This is the main body of a 115 kg ceiling picking robot; it hangs under three frame pads, 120° apart round a 740 mm opening, each with two M16 holes 96 mm apart on a line 385 mm from the centre. Measured from the pads' underside, three arm drives hang from a face 134 mm down, each by four M10 screws in a 60 × 26 mm pattern centred 215 mm outward and 86 mm aside and each reacting 280 N m, while a central drive with an 80 mm body and a 116 mm flange rests on a seat 110 mm down. A removable lid closes the top 23 mm above that underside and must pass the opening, a connector panel of 184 × 79 mm covers a side entry. Below, a cover round the arm drives hangs on six M10 posts, three 255 mm and three 261 mm from the centre, and a rubber band seals it to the body's lower edge; cables run down into it through the floor. Everything is washed daily to IP67, and we need 200 a year.

The body needs a closed drum, a stiff floor and many accurate seats. I sand cast it in A356 and mill only the seats: 200 a year pays for patterns, and iron would weigh over twice as much.

The floor is 20 mm thick with six ribs, 12 wide and 26 high, because it takes the drives' torque. Across 60 mm, 280 N m pulls 280 / 0.06 / 2 = 2.3 kN on each M10. 

Three ears, 25 mm thick, reach out to the M16 holes. One sunk field 34 mm wide under each ear seats both bolts in a single cut. The drum is 728 mm across, so it passes the opening. A milled step round its top, 10 mm deep, takes the lid's gasket outside the bolt circle. The central drive's seat stands 4 mm proud, so it can be faced clear of the cast floor.

The model, in build123d:

```python
"""Base. Heights count upward from the plane of the arms' shoulder axes, 297 below the frame pads' underside; the first arm points along +x."""

import functools
import math
from build123d import *

SECTORS = (0, 120, 240)
SHOULDER_R = 215
RIM_Z = 157
DRAFT = 1.5
LOBE_R = 358
LOBE_TAPER = 6
LOBE_CORNER = 27
HUB_WALL_V, SIDE_AZ, SIDE_DRAFT = 44, 64, 3
PAN_R = 320
NOTCH_U = 264
NOTCH_V = 56
NOTCH_EDGE = 12
BLEND = 8
LOBE_POST, PAN_POST = (160, 198), (261, 95)  # (u, v) and (radius, azimuth)
BUTTON_AT = (270, 76)
AIR_OUT_AT = (270, 196)
BAND_T = 4
BASE_Z, FLOOR_T, BASE_WALL, DRUM_R = 163, 20, 14, 364
FLOOR_Z = BASE_Z + FLOOR_T
EAR_AZ, EAR_R, EAR_W, EAR_CORNER, EAR_Z, EAR_TOP_Z = 37, 412, 204, 48, 272, 297
EAR_BOLT_R, EAR_BOLT_SPAN, EAR_BOLT_D = 385, 96, 17.5  # M16 to the frame
EAR_BOLTS = [(EAR_BOLT_R, side * EAR_BOLT_SPAN / 2) for side in (-1, 1)]
EAR_EYE, EAR_EYE_M, EAR_DOWEL, EAR_DOWEL_D = (394, -11), 12, (394, 11), 10  # thread for a lifting eye
FIELD_BREAK_IN = 9  # the rim of an ear's field is chamfered to this far inside its middle; the rest lies behind the drum's wall and is dressed by hand
EAR_HOLES = [(EAR_BOLTS, EAR_BOLT_D), ([EAR_EYE], EAR_EYE_M), ([EAR_DOWEL], EAR_DOWEL_D)]
EAR_EDGE, EAR_FIELD_W = 4, 34  # one long sunk field under each ear takes all its holes
FOOT_SPOT_D, SPOT_H = 22, 1.5
POCKET_A, POCKET_W, POCKET_Z, POCKET_BLEND = 340, 190, 187, 4
LABEL_AT, LABEL_LEAN, LABEL_FIELD = (296, 202), 35, (36, 16, 3)  # a sunk field over each arm
GASKET_Z, TOP_Z, RIM_R, MOUTH_R = 310, 320, 355, 333
LID_D = 732
LID_PCD = 688
LID_BOLTS = 15
EAR_BREAK = 1
MOUTH_BREAK = 0.5
BOSS_D = 14
RIB_R, RIB_T, RIB_H, CENTRE_BOSS_D, BOSS_H = 90, 12, 26, 132, 4
WINDOW_AT, WINDOW_D, LEAD_HOLE = (212, 200), 56, 30  # cable ways through the floor
RIB_AZ, SADDLE_RIBS, SADDLE_R, SADDLE_SPAN, HARNESS_Z = -2, (-60, 0, 120), 222, 44, 236
PORT_W, PORT_H, PORT_Z = 152, 50, 229
PANEL_W = 184
PANEL_H = 79
PANEL_CORNER = 6
PANEL_ROOM = 2
PANEL_SCREWS = [(b, z) for b in (-85, 85) for z in (-20, 20)] + [(b, z) for b in (-32, 32) for z in (-33, 33)]
VENT_AT, VENT_SPOT_D, FRAME_EARTH_AT = (76, 252), 18, (76, 202)
BOARD_AT = (178, 90)
STANDOFF_L = 10
BOARD_HOLES = [(x, y) for x in (-53, 53) for y in (-37, 37)]
EARTH_AT, BONDING_AT = (215, 45), (262, 66)  # screws for the supply's earth and for the cover's lead
OUTPUT_V = 58
FOOT_BOLTS = [(x, z) for x in (-30, 30) for z in (15, 41)]
FOOT_DOWELS = [(-52, 28), (52, 28)]  # a round dowel, and a diamond pin that is relieved along the line between them
MOUNT_D = 80
MOUNT_PCD = 100
MOUNT_SEAT_Z = FLOOR_Z + BOSS_H
PITCH = {2.5: 0.45, 3: 0.5, 4: 0.7, 5: 0.8, 6: 1, 8: 1.25, 10: 1.5, 12: 1.75}
TAP_DRILL = {2.5: 2.05, 3: 2.5, 4: 3.3, 5: 4.2, 6: 5, 8: 6.8, 10: 8.5, 12: 10.2}
CLEARANCE = {2.5: 2.9, 3: 3.4, 4: 4.5, 5: 5.5, 6: 6.6, 8: 9, 10: 11}
LID_THREAD, MOUNT_THREAD, BOARD_THREAD, EARTH_THREAD, SADDLE_THREAD, PANEL_THREAD = (8, 17), (6, 14), (3, 8), (5, 12), (4, 10), (5, 9)
FOOT_DOWEL = (8, 14)
UP, DOWN = (Align.CENTER, Align.CENTER, Align.MIN), (Align.CENTER, Align.CENTER, Align.MAX)


def sin(angle):
    return math.sin(math.radians(angle))


def cos(angle):
    return math.cos(math.radians(angle))


def tan(angle):
    return math.tan(math.radians(angle))


def polar(radius, azimuth):
    return radius * cos(azimuth), radius * sin(azimuth)


def circle_of(count, diameter, start=0):
    return [polar(diameter / 2, start + 360 * i / count) for i in range(count)]


def turned_by(point, angle):
    return point[0] * cos(angle) - point[1] * sin(angle), point[0] * sin(angle) + point[1] * cos(angle)


def in_sectors(points, offset=0):
    return [turned_by(p, a + offset) for a in SECTORS for p in points]


MOUNT_BOLTS = circle_of(6, MOUNT_PCD, 30)
LID_HOLES = circle_of(LID_BOLTS, LID_PCD, 13)
BASE_BOLTS = in_sectors([(SHOULDER_R + x, OUTPUT_V + z) for x, z in FOOT_BOLTS])
BASE_DOWELS = in_sectors([(SHOULDER_R + x, OUTPUT_V + z) for x, z in FOOT_DOWELS])
LOBE_POSTS, PAN_POSTS = in_sectors([LOBE_POST]), in_sectors([polar(*PAN_POST)])
BOARD_PLACE = Pos(*polar(*BOARD_AT), FLOOR_Z + BOSS_H + STANDOFF_L) * Rot(0, 0, BOARD_AT[1] - 90)
BOARD_BOSSES = [tuple((BOARD_PLACE * Pos(x, y)).position)[:2] for x, y in BOARD_HOLES]
EARTH_BOSSES = [polar(*EARTH_AT), polar(*BONDING_AT)]
SADDLE_PLACES = [Rot(0, 0, RIB_AZ + a) * Pos(SADDLE_R, 0, HARNESS_Z) for a in SADDLE_RIBS]
SADDLE_BOLTS = [polar(SADDLE_R + side * SADDLE_SPAN / 2, RIB_AZ + a) for a in SADDLE_RIBS for side in (-1, 1)]


def pocket_wall(sector):
    """The back wall of an ear's pocket: x across, y up, z outward."""
    azimuth = SECTORS[sector] + EAR_AZ
    return Plane((*polar(POCKET_A, azimuth), 0), x_dir=(*polar(1, azimuth + 90), 0), z_dir=(*polar(1, azimuth), 0))


def half_section(*corners):
    """Half of a round piece's section, from corners (diameter, z) or (diameter, z, chamfer)."""
    points = []
    for i, (d, z, *edge) in enumerate(corners):
        here = Vector(d / 2, z)
        for other in (corners[i - 1], corners[(i + 1) % len(corners)]) if edge else ():
            points.append(here + (Vector(other[0] / 2, other[1]) - here).normalized() * edge[0])
        points += [] if edge else [here]
    with BuildSketch(Plane.XZ) as section:
        Polygon(*points, align=None)
    return section.sketch


def holes(face, points, d, depth):
    """Plain holes that go into a face."""
    with Locations(*[face * Pos(x, y) for x, y in points]):
        Cylinder(d / 2, depth, align=DOWN, mode=Mode.SUBTRACT)


def tapped(face, points, size, depth):
    """Blind threads, drilled three pitches deeper."""
    holes(face, points, size, depth)
    holes(face, points, TAP_DRILL[size], depth + 3 * PITCH[size])


def countersinks(face, points, d, size):
    """Breaks the mouths of holes at 45 degrees."""
    with Locations(*[face * Pos(x, y) for x, y in points]):
        Cone(d / 2 - size, d / 2 + size, 2 * size, align=DOWN, mode=Mode.SUBTRACT)


def above(z):
    return Plane.XY.offset(z)


def below(z):
    """A face that looks down, with y mirrored by looking from underneath."""
    return Plane((0, 0, z), x_dir=(1, 0, 0), z_dir=(0, 0, -1))


def mirrored(points):
    return [(x, -y) for x, y in points]


def lobe_outline(z, inset):
    """A drive lobe's plan at a height: between the hub wall, the outer wall and the side wall."""
    fall = RIM_Z - z
    with BuildSketch() as lobe:
        Circle(LOBE_R - inset - fall * tan(LOBE_TAPER))
        split(bisect_by=Plane.XZ.offset(-HUB_WALL_V - inset - fall * tan(DRAFT)), keep=Keep.BOTTOM)
        split(bisect_by=Plane.XZ.rotated((0, 0, SIDE_AZ)).offset(inset + fall * tan(SIDE_DRAFT)), keep=Keep.TOP)
        fillet(lobe.vertices(), LOBE_CORNER - inset)
    return lobe.sketch


@functools.cache
def seam_outline(grow):
    """The stepped outline of the seam between cover and base, grown outward."""
    lobe = lobe_outline(RIM_Z, -grow)
    with BuildSketch() as outline:
        Circle(PAN_R + grow)
        for a in SECTORS:
            with Locations(Rot(0, 0, a) * Pos(NOTCH_U + grow, grow - NOTCH_V)):
                Rectangle(100, 130, align=Align.MIN, mode=Mode.SUBTRACT)
        add([Rot(0, 0, a) * lobe for a in SECTORS])
        for point, radius in (((PAN_R, -NOTCH_V), NOTCH_EDGE + grow), ((NOTCH_U, -NOTCH_V), BLEND + 2 - grow),
                              ((NOTCH_U, HUB_WALL_V), BLEND - grow), (polar(PAN_R, SIDE_AZ), BLEND - grow)):
            for corner in in_sectors([point]):
                fillet(outline.vertices().sort_by_distance((*corner, 0))[0], radius)
    return outline.sketch.face()


def drum_body(grow, radius, z0, z1):
    """Runs from the seam's outline at z0 into a circle at z1."""
    edges = seam_outline(grow).outer_wire().order_edges()
    starts = [e @ 0 for e in edges]
    way = 1 if sum(a.cross(b).Z for a, b in zip(starts, starts[1:])) > 0 else -1
    share = 360 * way / sum(e.length for e in edges)
    azimuth = along = math.degrees(math.atan2(starts[0].Y, starts[0].X))
    marks = [azimuth]
    for e in edges:
        a, b = e @ 0, e @ 1
        azimuth += math.degrees(math.atan2(a.cross(b).Z, a.dot(b)))
        along += e.length * share
        marks.append(0.6 * azimuth + 0.4 * along)
    rim = Wire([Edge.make_three_point_arc(*[(*polar(radius, a), z1) for a in (p, (p + q) / 2, q)]) for p, q in zip(marks, marks[1:])])
    return Solid.make_loft([Pos(0, 0, z0) * Wire(edges), rim], ruled=True)


def ear_outline():
    with BuildSketch() as ear:
        Circle(EAR_R)
        with Locations((POCKET_A - 4, 0)):
            Rectangle(100, EAR_W, align=(Align.MIN, Align.CENTER), mode=Mode.INTERSECT)
        fillet(ear.vertices().filter_by(lambda v: v.X > DRUM_R and abs(v.Y) > 1), EAR_CORNER)
    return ear.sketch


@functools.cache
def base_outside():
    outline, fields = ear_outline(), [label_field(a) for a in SECTORS]
    with BuildPart() as ear:
        extrude(Pos(0, 0, EAR_Z) * outline, EAR_TOP_Z - EAR_Z, dir=(0, 0, 1))
        fillet([e for e in ear.edges().group_by(Axis.Z)[0] if e.center().X > POCKET_A], EAR_EDGE)
    with BuildPart() as drum:
        add(drum_body(BAND_T, DRUM_R, BASE_Z, EAR_TOP_Z))
        with Locations((0, 0, EAR_TOP_Z)):
            Cone(DRUM_R, DRUM_R - 0.6, TOP_Z - EAR_TOP_Z, align=UP)
        add([Rot(0, 0, a + EAR_AZ) * ear.part for a in SECTORS])
        add(fields, mode=Mode.SUBTRACT)
    return drum.part


@functools.cache
def base_room():
    """The inside of the drum, with its ribs and bosses"""
    inner, shelf = DRUM_R - BASE_WALL - 2, EAR_TOP_Z - 16
    with BuildPart() as room:
        add(drum_body(BAND_T - BASE_WALL, inner, FLOOR_Z, shelf))
        revolve(half_section((0, shelf), (2 * inner, shelf), (2 * MOUTH_R, shelf + 14), (2 * MOUTH_R, TOP_Z + 5), (0, TOP_Z + 5)), Axis.Z)
        for k in range(3):
            with Locations(pocket_wall(k).offset(-BASE_WALL) * Pos(0, PORT_Z)):
                Box(300, 300, 50, align=UP, mode=Mode.SUBTRACT)
        with Locations((0, 0, FLOOR_Z)):
            with PolarLocations(RIB_R, 6, RIB_AZ):
                Box(DRUM_R - RIB_R, RIB_T, RIB_H, align=(Align.MIN, Align.CENTER, Align.MIN), mode=Mode.SUBTRACT)
        with Locations(*SADDLE_PLACES):
            Box(SADDLE_SPAN + 14, RIB_T, HARNESS_Z - FLOOR_Z, align=DOWN, mode=Mode.SUBTRACT)
        holes(above(MOUNT_SEAT_Z), [(0, 0)], CENTRE_BOSS_D, BOSS_H)
        holes(above(FLOOR_Z + BOSS_H), BOARD_BOSSES + EARTH_BOSSES, BOSS_D, BOSS_H)
    return room.part


def pocket_body(sector):
    """As cast: the seats on its back wall are sunk into it by the mill."""
    with BuildPart() as pocket:
        with BuildSketch(pocket_wall(sector).offset(SPOT_H)):
            with Locations((0, (POCKET_Z + EAR_Z) / 2)):
                RectangleRounded(POCKET_W, EAR_Z - POCKET_Z, POCKET_BLEND + 1)
        extrude(amount=40)
        if sector:
            fillet(pocket.edges().group_by(Axis((0, 0, 0), pocket_wall(sector).z_dir))[0], POCKET_BLEND)
    return pocket.part


def label_field(sector):
    with BuildPart() as field:
        with BuildSketch(Plane(Rot(0, 0, sector) * Pos(LABEL_AT[0], 0, LABEL_AT[1]) * Rot(0, 90 + LABEL_LEAN, 90))):
            RectangleRounded(*LABEL_FIELD)
        extrude(amount=SPOT_H, both=True)
    return field.part


def ear_field():
    """What the mill takes from under an ear: x outward, z up into the ear."""
    with BuildPart() as field:
        with BuildSketch():
            SlotCenterToCenter(EAR_BOLT_SPAN, EAR_FIELD_W + 2 * MOUTH_BREAK, rotation=90)
        extrude(amount=MOUTH_BREAK, taper=45)
        split(bisect_by=Plane.YZ.offset(-FIELD_BREAK_IN))
        with BuildSketch():
            SlotCenterToCenter(EAR_BOLT_SPAN, EAR_FIELD_W, rotation=90)
        extrude(amount=SPOT_H)
    return field.part


def panel_seat():
    with BuildSketch(pocket_wall(0)) as seat:
        with Locations((0, PORT_Z)):
            RectangleRounded(PANEL_W + 2 * PANEL_ROOM, PANEL_H + 2 * PANEL_ROOM, PANEL_CORNER + PANEL_ROOM + 1)
    return seat.sketch


@functools.cache
def base_casting():
    outside, room, pockets = base_outside(), base_room(), [pocket_body(k) for k in range(3)]
    with BuildPart() as base:
        add(outside)
        add([room, *pockets], mode=Mode.SUBTRACT)
        with BuildSketch(pocket_wall(0)):
            with Locations((0, PORT_Z)):
                RectangleRounded(PORT_W, PORT_H, 8)
        extrude(amount=-BASE_WALL, mode=Mode.SUBTRACT)
        holes(above(FLOOR_Z), in_sectors([WINDOW_AT]), WINDOW_D, FLOOR_T)
        holes(above(FLOOR_Z), [polar(*BUTTON_AT), polar(*AIR_OUT_AT)], LEAD_HOLE, FLOOR_T)
    return base.part


casting, seat, field = base_casting(), panel_seat(), ear_field()
with BuildPart() as base:
    add(casting)
    ear_tops = base.faces().filter_by(Plane.XY).filter_by_position(Axis.Z, EAR_TOP_Z - 0.1, EAR_TOP_Z + 0.1)
    chamfer([e for e in ear_tops.edges() if math.hypot((e @ 0.5).X, (e @ 0.5).Y) > DRUM_R + EAR_BREAK], EAR_BREAK)
    extrude(seat, SPOT_H, mode=Mode.SUBTRACT)
    with Locations(above(EAR_Z)):
        with PolarLocations(EAR_BOLT_R, 3, EAR_AZ):
            add(field, mode=Mode.SUBTRACT)
    revolve(half_section((2 * RIM_R, GASKET_Z), (LID_D, GASKET_Z), (LID_D, TOP_Z), (2 * RIM_R, TOP_Z)), Axis.Z, mode=Mode.SUBTRACT)
    tapped(above(TOP_Z), LID_HOLES, *LID_THREAD)
    for points, d in EAR_HOLES:
        holes(above(EAR_TOP_Z), in_sectors(points, EAR_AZ), d, EAR_TOP_Z - EAR_Z)
        countersinks(above(EAR_TOP_Z), in_sectors(points, EAR_AZ), d, MOUTH_BREAK)
        countersinks(below(EAR_Z + SPOT_H), mirrored(in_sectors(points, EAR_AZ)), d, MOUTH_BREAK)
    holes(above(MOUNT_SEAT_Z), [(0, 0)], MOUNT_D, FLOOR_T + BOSS_H)
    tapped(above(MOUNT_SEAT_Z), MOUNT_BOLTS, *MOUNT_THREAD)
    holes(above(FLOOR_Z), BASE_BOLTS, CLEARANCE[10], FLOOR_T)
    holes(above(FLOOR_Z), BASE_BOLTS, FOOT_SPOT_D, SPOT_H)
    holes(above(FLOOR_Z), BASE_DOWELS, FOOT_DOWEL[0], FLOOR_T)
    holes(above(FLOOR_Z), LOBE_POSTS + PAN_POSTS, 10, FLOOR_T)
    tapped(above(FLOOR_Z + BOSS_H), BOARD_BOSSES, *BOARD_THREAD)
    tapped(above(FLOOR_Z + BOSS_H), EARTH_BOSSES, *EARTH_THREAD)
    tapped(above(HARNESS_Z), SADDLE_BOLTS, *SADDLE_THREAD)
    tapped(pocket_wall(0), [(b, PORT_Z + z) for b, z in PANEL_SCREWS], *PANEL_THREAD)
    holes(pocket_wall(1).offset(SPOT_H), [VENT_AT, FRAME_EARTH_AT], VENT_SPOT_D, SPOT_H)
    holes(pocket_wall(1), [VENT_AT], 8, BASE_WALL)
    tapped(pocket_wall(1), [FRAME_EARTH_AT], *PANEL_THREAD)

result = base.part
```
